- Guides the chromed rod of an electric cylinder where it leaves the head.
- The rod is 90 f7 and slides at up to 700 mm/s, back and forth, without turning.
- The bush sits in a 100 H7 bore in a steel head. From the head's inner end to the back of the rod wiper there are 123 mm.
- At the inner end it must lie flush, since a buffer ring bears there.
- Grease arrives from a nipple in the head's wall, 100 mm from the inner end.
- Side force from the leaning leg: up to 6.5 kN.
- Yearly need: 36.

Side force and speed set the length. At 120 mm, less 7 mm for the mouth of the grease groove, the pressure is 6500 / (90 × 113) = 0.6 MPa, an easy duty for greased phosphor bronze on chrome. The remaining 3 mm in front of the wiper can serve as a shoulder in the head.

The outside is 100.09 h7, so it always presses into the 100 H7 seat, by 0.02 to 0.09 mm. Pressing closes the bore by up to 0.08 mm. I therefore turn the bore to 90.1 H7, and the tightest bush still leaves the 90 f7 rod about 0.06 mm of play in diameter. A bore turned to 90 H7 could grip the rod once pressed in.

One 5 mm hole, 100 mm from the inner end, meets the nipple's passage. The hole alone wouldn't be enough: the rod doesn't turn, so it would draw the grease along in a strip little wider than 5 mm, out of 283 mm round the bore, and much of the bore could run dry. The hole therefore opens into a ring groove 6 mm wide and 1 mm deep, which brings grease all round the rod and leaves 4 mm of wall. The groove is 1 mm wider than the hole, to keep the hole's edge clear of the rod. Its own edges are chamfered by 0.5 mm, so that they don't scrape the grease off.

Turning from bronze tube wastes little, because the finished wall is only 5 mm. Both ends are chamfered by 1 mm to lead the bush into its seat and the rod into the bush.

CAD program (FreeCAD, mm):

```python
"""Guide bush."""

import FreeCAD as App
import Part
from FreeCAD import Vector

LEAD_IN = 1  # chamfer of bores, spigots and turned edges
ROD = 90
BUSH = 100
BUSH_L = 120
NIPPLE_AT = 100
BUSH_GRIP, BUSH_BORE = 0.09, ROD + 0.1  # pressing it in closes the bore by up to 0.08
GROOVE_W, GROOVE_DEEP = 6, 1  # it takes the grease all round the rod, which doesn't turn

outer = (BUSH + BUSH_GRIP) / 2
bore = BUSH_BORE / 2
groove = bore + GROOVE_DEEP
low, high = NIPPLE_AT - GROOVE_W / 2, NIPPLE_AT + GROOVE_W / 2
lip = GROOVE_DEEP / 2  # chamfer of the groove's edges

# Half section (radius, z)
points = [
    (bore + LEAD_IN, 0),
    (outer - LEAD_IN, 0),
    (outer, LEAD_IN),
    (outer, BUSH_L - LEAD_IN),
    (outer - LEAD_IN, BUSH_L),
    (bore + LEAD_IN, BUSH_L),
    (bore, BUSH_L - LEAD_IN),
    (bore, high + lip),
    (bore + lip, high),
    (groove, high),
    (groove, low),
    (bore + lip, low),
    (bore, low - lip),
    (bore, LEAD_IN),
]
section = Part.Face(Part.makePolygon([Vector(r, 0, z) for r, z in points + points[:1]]))
bush = section.revolve(Vector(0, 0, 0), Vector(0, 0, 1), 360)

hole = Part.makeCylinder(2.5, BUSH / 4, Vector(0, -(BUSH / 2 + 1), NIPPLE_AT), Vector(0, 1, 0))
bush = bush.cut(hole)

result = bush
Part.show(result)
```
